Trays on a belt slide along a fence, and this second piece of fence nudges them inward before they stop.

- Datum: on top of the belt's front rail, on the middle line of its slot, where the first fence ends; x in the belt's direction, y toward the belt.
- The first fence's face is at y = 19 mm. A tray must pass on without catching, and be led to y = 35 mm at about x = 170 mm.
- The rail is 40 mm wide; its slot takes M6 nuts anywhere along x.
- The belt's edge runs at y = 28 mm, and its top lies 0.5 mm below the rail's.
- A sensor stands from x = 195 mm.
- The guide must be adjustable by 10 mm either way across the belt.
- Trays are 38 mm tall and press sideways with up to 20 N.
- Silicone drips are wiped off daily. 60 a year.

To avoid a step that would catch the tray, the guide is fitted at 6° to the belt. Its 170 mm face then starts 2 mm behind the first fence and ends 16 mm further in.

It is one piece of 1.5 mm stainless 304, laser-cut and folded to an angle, and needs no coating that wiping would wear. The fence stands 86 mm high, with an 8 mm radius at the top of its downstream end. The foot is 105 mm long, so the first 65 mm of fence stand free. Were the fence clamped there over its full height, 20 N at its free end would give 1.3 N m over 80 x 1.5 mm, which is 43 MPa and 0.4 mm of give. But only the bend along the foot holds it. The push, 117.5 mm from the foot's middle, loads the bend's near end with 20/105 + 6 x 20 x 117.5/105² = 1.5 N/mm. At 37 mm up that is about 145 MPa, against a yield point of about 210 MPa. The free end gives roughly 1 to 2 mm, away from the tray, so no step arises.

Two slots, 6.6 mm wide with 28 mm between end centres, run across the foot. They allow about 11 mm of adjustment each way, even with the guide turned. But slid straight in by 10 mm, the guide's start would stand 8 mm proud of the first fence and catch the tray. To lead trays further in, turn the guide about its start, which stays 2 mm behind the first fence: the slots let the far end come in by 10 mm, at 9.4° to the belt.

The foot's far end reaches 4 mm over the belt, or 14 mm when set furthest in, with only 0.5 mm between them. The belt's lace must therefore lie flush.

The part in build123d (millimetres):

```python
"""Short guide, drawn along the belt, before its turn of 6°; z = 0 is the foot's underside.

The brief's datum lies at (20, -400, 0). The guide is turned about its far end, (190, -365), so that its free end moves away from the belt.
"""

from build123d import *

SHEET = 1.5
SLOTTED = 40
RAIL_Y = (-400, 80)
GUIDE_H = 86
GUIDE_SLOT_END = -409
SHORT_GUIDE = dict(x=(20, 190), foot=(85, 190), y=-365, slots=(110, 172))
CLEAR = {3: 3.4, 4: 4.5, 5: 5.5, 6: 6.6, 8: 9}  # ISO 273
Y = Vector(0, 1, 0)
Z = Vector(0, 0, 1)
CUT = Mode.SUBTRACT


def plate(xs, ys, z, t, radius=0):
    with BuildSketch(Plane.XY.offset(z)) as outline:
        with Locations((sum(xs) / 2, sum(ys) / 2)):
            Rectangle(xs[1] - xs[0], ys[1] - ys[0])
        if radius:
            fillet(outline.vertices(), radius)
    extrude(outline.sketch, t)


def flange(middle, length, out, up, height, t):
    """A square bend of inside radius t. It starts at middle, on the sheet's outer face, runs out and turns up to height."""
    with BuildSketch(Plane(middle, out, out.cross(up))) as section:
        with Locations((0, 2 * t)):
            Circle(2 * t)
            Circle(t, mode=CUT)
        Rectangle(2 * t, 2 * t, align=Align.MIN, mode=Mode.INTERSECT)
        with Locations((t, 2 * t)):
            Rectangle(t, height - 2 * t, align=Align.MIN)
    extrude(section.sketch, length / 2, both=True)


def tray_guide(x, foot, y, slots, free_end):
    with BuildPart() as part:
        with BuildSketch(Plane.XZ.offset(-y)) as fence:
            with Locations((x[0], 4 * SHEET)):
                Rectangle(x[1] - x[0], GUIDE_H - 4 * SHEET, align=Align.MIN)
            fillet(fence.vertices().group_by(Axis.Y)[-1].sort_by(Axis.X)[free_end], 8)
        extrude(amount=SHEET)
        flange((sum(foot) / 2, y - 2 * SHEET, 0), foot[1] - foot[0], Y, Z, 4 * SHEET, SHEET)
        plate(foot, (RAIL_Y[0] - SLOTTED / 2 - 2, y - 2 * SHEET), 0, SHEET)
        with BuildSketch():
            with Locations(*[(s, (y - 16 + GUIDE_SLOT_END) / 2) for s in slots]):
                SlotCenterToCenter(y - 16 - GUIDE_SLOT_END, CLEAR[6], rotation=90)
        extrude(amount=SHEET, mode=CUT)
    return part.part


result = tray_guide(**SHORT_GUIDE, free_end=-1)
```
